A smoke hose runs along the outside of a robot's upper arm and is held at two places. Please design the front half of the clamp; 240 a year are needed.

Take the arm tube's axis as datum. The tube is 76 mm in diameter and painted. The hose is corrugated, 24 mm outside, and its axis runs parallel at x = 58 mm. The halves meet at the plane through both axes. The rear half is settled: it stops 0.5 mm short of that plane and has a 2.3 mm hole, square to the plane, at x = 42 and another at x = −42.

The clamp must not slide when the hose tugs with 20 N along the arm. The hose itself must not be crushed, or the smoke backs up. It works beside patients and is wiped daily, so nothing may stick out to catch a sleeve.

The two jobs differ: grip the tube, but only guide the hose. The tube's half-bore is exactly 38 mm in radius, and this half also ends 0.5 mm short of the middle plane. That leaves a 1 mm slit, so the screws pull the clamp onto the tube before the halves meet. The hose's eye is 12.3 mm in radius, 0.3 mm clear all round.

At 240 a year a mould is hard to justify, so it is printed in PA12 and painted. Printing also makes both bows and the screw recesses in one piece. The bows are 3.5 mm thick and 14 mm wide.

The 2.3 mm holes opposite suit 2.9 mm tapping screws. One sits in the neck between tube and hose, one in an ear behind the tube. Here they get 3.4 mm holes and 5.9 mm recesses that sink the heads, with 2.2 mm of nylon beneath. At an assumed 200 N a screw, friction of 0.2 on both halves holds about 160 N.

A sleeve that slides along the arm would catch on square side edges, above all at the ear, which stands 8 mm off the tube. The outer edges of bows, neck and ear are therefore rounded to 1.5 mm. The rear half has the same edges, still square, and its designer is asked to round them to 1.5 mm too. Until that is done, a sleeve can still catch there.

The part in OpenSCAD (millimetres):

```openscad
// Large hose clamp.

$fn = 96;

CLEAR = 3.4;  // clearance hole, ISO 273 medium
HEAD_R = 2.95;
TUBE_D = 76;
HOSE_D = 24;
CLAMP_W = 14;
CLAMP_T = 3.5;
CLAMP_SLIT = 1;
CLAMP_NECK = 8;
CLAMP_SEAT = 2.7;
// rounds: outer side edges, and the corners where the bows meet neck and ear
CLAMP_EDGE = 1.5;
CLAMP_HOLLOW = 1;
EAR_H = 14;
EAR_R = 2;

r = TUBE_D / 2;
eye = HOSE_D / 2 + 0.3;
hose_offset = r + CLAMP_NECK + HOSE_D / 2;
eps = 0.01;

// Section across the clamp's width, with rounded side edges
module section(w) {
    offset(r = CLAMP_EDGE, $fn = 32)
        square([w - 2 * CLAMP_EDGE, CLAMP_W - 2 * CLAMP_EDGE], center = true);
}

module disc(radius) {
    rotate_extrude()
        intersection() {
            section(2 * radius);
            translate([0, -CLAMP_W])
                square([radius + 1, 2 * CLAMP_W]);
        }
}

// Neck and ear in one plate
module plate() {
    hull()
        for (x = [-r - CLAMP_NECK + EAR_R, hose_offset], y = [-1, 1])
            translate([x, y * (EAR_H / 2 - EAR_R), 0])
                disc(EAR_R, $fn = 48);
}

// Fills the corner between the plate and the bow around centre; the round's axis is at p
module hollow(p, centre) {
    reach = 5;
    flare = CLAMP_HOLLOW + CLAMP_EDGE;
    difference() {
        linear_extrude(CLAMP_W, center = true)
            polygon([
                p,
                p + reach * (centre - p) / norm(centre - p),
                p - [0, reach]
            ]);
        translate([p[0], p[1], 0])
            rotate_extrude($fn = 48)
                difference() {
                    translate([0, -CLAMP_W / 2 - eps])
                        square([flare, CLAMP_W + 2 * eps]);
                    translate([CLAMP_HOLLOW + 2 * CLAMP_EDGE, 0])
                        section(4 * CLAMP_EDGE);
                }
    }
}

module hollows() {
    y = EAR_H / 2 + CLAMP_HOLLOW;
    tube_x = sqrt(pow(r + CLAMP_T + CLAMP_HOLLOW, 2) - y * y);
    hose_x = hose_offset - sqrt(pow(eye + CLAMP_T + CLAMP_HOLLOW, 2) - y * y);
    for (side = [1, -1])
        hollow([side * tube_x, y], [0, 0]);
    hollow([hose_x, y], [hose_offset, 0]);
}

// The two screws that draw a hose clamp shut: one in its neck, one in the ear behind the tube
module clamp_screws() {
    for (side = [1, -1])
        translate([side * (r + CLAMP_NECK / 2), CLAMP_SEAT, 0])
            rotate([-90, 0, 0]) {
                cylinder(r = CLEAR / 2, h = 2 * r, center = true);
                cylinder(r = HEAD_R, h = r);
            }
}

difference() {
    union() {
        disc(r + CLAMP_T, $fn = 192);
        plate();
        translate([hose_offset, 0, 0])
            disc(eye + CLAMP_T);
        hollows();
    }
    // a sleeve slides over the rounded edges; only the one at the slit stays square
    translate([-2 * r, CLAMP_SLIT / 2 - 2 * r, -CLAMP_W])
        cube([4 * r, 2 * r, 2 * CLAMP_W]);
    cylinder(r = r, h = CLAMP_W + 2, center = true, $fn = 192);
    translate([hose_offset, 0, 0])
        cylinder(r = eye, h = CLAMP_W + 2, center = true);
    clamp_screws();
}
```
